We need the block that holds one air cylinder and one rail support on top of a robot tool's base plate. Put z = 0 on the plate and y = 0 on the cylinder's back face, with x = 0 at its middle.

The plate has M6 threads, 13 deep, at (±22, 9.5) and (±22, 39.5), and slip-fit holes for 6 mm dowels at (0, 5.5) and (0, 39.5). The cylinder is 60 wide. Its four M4 screws come through at x ±10, z 21 and 41, with 7 mm centring sleeves at (−10, 21) and (10, 41). The rail support bears on the plane x = −30, with M8 screws at y 25, z 8 and 30, and 6 mm dowels at y 25, z 19 and 42.

The cylinder pushes up with 68 N, 14 mm in front of its back face. A fitter must be able to free the block from above, and the dowels must come away with it. Sixteen a year.

Three square faces have to locate three neighbours, so the block is milled from 6061-T6, 60 × 47 × 50, then tumbled and anodised. The 68 N push is small. Threads and dowels set the size.

Four M6 × 50 screws drop in from above. Their heads are sunk 9.5, which leaves 9.5 mm of thread in the plate. The plate's dowels are pressed 8 mm into the underside, up to a neck with a 4 mm hole, so a punch from above can drive a worn one out.

A 33 × 17 pocket, 44 deep from below, saves about 62 g. It leaves a 6 mm roof and nearly 4 mm behind the cylinder's tapped holes. Its 6.5 mm corners suit a 12 mm cutter. The M8 threads for the rail support are 15 deep.

CAD program (OpenSCAD, mm):

```openscad
// Top block.

$fn = 96;
eps = 0.01;

// Turns that point z along each way
UP = [0, 0, 0];
DOWN = [180, 0, 0];
RIGHT = [0, 90, 0];
BACK = [-90, 0, 0];

// [thread size, value]
PITCH = [[4, 0.7], [8, 1.25]];
TAP_DRILL = [[4, 3.3], [8, 6.8]];
CLEARANCE = 6.6;  // M6
COUNTERBORE = 11;  // M6
LEAD_IN = 0.5;
DOWEL = 6;
REAM_STOCK = 0.2;
REAM_ROOM = 0.9;
TIGHT = -0.02;
SLEEVE_D = 7;
SLEEVE_SEAT = 1.6;
POCKET_R = 6.5;
BLOCK_W = 60;
BLOCK_D = 47;
BLOCK_H = 50;
BLOCK_EDGE = 1;
BLOCK_SINK = 9.5;
BLOCK_SCREWS = [for (y = [9.5, 39.5], x = [-22, 22]) [x, y]];
BLOCK_DOWELS = [[0, 5.5], [0, 39.5]];
BLOCK_DOWEL_CLEAR = 6.5;
BLOCK_DOWEL_DEPTH = 8;
PUNCH_D = 4;
PUNCH_L = 6;
BAR_D = 50;
BAR_SCREW_Z = [8, 30];
BAR_THREAD = 15;
BAR_DOWEL_Z = [19, 42];
BAR_DOWEL_DEPTH = 9;
BAR_INNER = -BLOCK_W / 2;
M4_THREAD = 10;
BLOCK_POCKET = [-7, 26, 16, 33];  // weight relief: x0, x1, y0, y1
BLOCK_POCKET_DEPTH = 44;
CYL_SCREWS = [for (z = [21, 41], x = [-10, 10]) [x, z]];

BAR_SCREWS = [for (z = BAR_SCREW_Z) [BAR_D / 2, z]];
BAR_DOWELS = [for (z = BAR_DOWEL_Z) [BAR_D / 2, z]];

function on_z(points, z) = [for (p = points) [p[0], p[1], z]];
function on_y(points, y) = [for (p = points) [p[0], y, p[1]]];
function on_x(points, x) = [for (p = points) [x, p[0], p[1]]];

// The two of four screws that carry centring sleeves.
function diagonal(points) = [points[0], points[3]];

function pilot_depth(size, depth) = depth + 3 * lookup(size, PITCH);

// The children at each point, with their z along way.
module facing(points, way) {
    for (p = points)
        translate(p) rotate(way) children();
}

module drill(d, depth, lead_in = 0) {
    translate([0, 0, -eps]) {
        cylinder(d = d, h = depth + eps);
        if (lead_in > 0)
            cylinder(r1 = d / 2 + lead_in + eps, r2 = d / 2, h = lead_in + eps);
    }
}

module tap(size, depth) {
    drill(size, depth);
    drill(lookup(size, TAP_DRILL), pilot_depth(size, depth));
}

module ream(d, fit, depth) {
    drill(d + fit, depth, LEAD_IN);
    drill(d - REAM_STOCK, depth + REAM_ROOM);
}

module counterbore(sink, through) {
    drill(COUNTERBORE, sink);
    drill(CLEARANCE, through);
}

module chamfered(x0, x1, y0, y1, c) {
    polygon([
        [x0 + c, y0], [x1 - c, y0], [x1, y0 + c], [x1, y1 - c],
        [x1 - c, y1], [x0 + c, y1], [x0, y1 - c], [x0, y0 + c]
    ]);
}

module rounded(x0, x1, y0, y1, r) {
    translate([x0 + r, y0 + r])
        offset(r = r)
            square([x1 - x0 - 2 * r, y1 - y0 - 2 * r]);
}

difference() {
    linear_extrude(BLOCK_H)
        chamfered(-BLOCK_W / 2, BLOCK_W / 2, 0, BLOCK_D, BLOCK_EDGE);

    facing(on_z(BLOCK_SCREWS, BLOCK_H), DOWN)
        counterbore(BLOCK_SINK, BLOCK_H + eps);
    facing(on_z(BLOCK_DOWELS, BLOCK_H), DOWN)
        drill(BLOCK_DOWEL_CLEAR, BLOCK_H - BLOCK_DOWEL_DEPTH - PUNCH_L);
    facing(on_z(BLOCK_DOWELS, 0), UP) {
        drill(PUNCH_D, BLOCK_H);
        ream(DOWEL, TIGHT, BLOCK_DOWEL_DEPTH);
    }
    translate([0, 0, -eps])
        linear_extrude(BLOCK_POCKET_DEPTH + eps)
            rounded(BLOCK_POCKET[0], BLOCK_POCKET[1], BLOCK_POCKET[2], BLOCK_POCKET[3], POCKET_R);

    // Cylinder's face
    facing(on_y(CYL_SCREWS, 0), BACK)
        tap(4, M4_THREAD);
    facing(on_y(diagonal(CYL_SCREWS), 0), BACK)
        drill(SLEEVE_D, SLEEVE_SEAT);

    // Rail support's face
    facing(on_x(BAR_SCREWS, BAR_INNER), RIGHT)
        tap(8, BAR_THREAD);
    facing(on_x(BAR_DOWELS, BAR_INNER), RIGHT)
        ream(DOWEL, TIGHT, BAR_DOWEL_DEPTH);
}
```
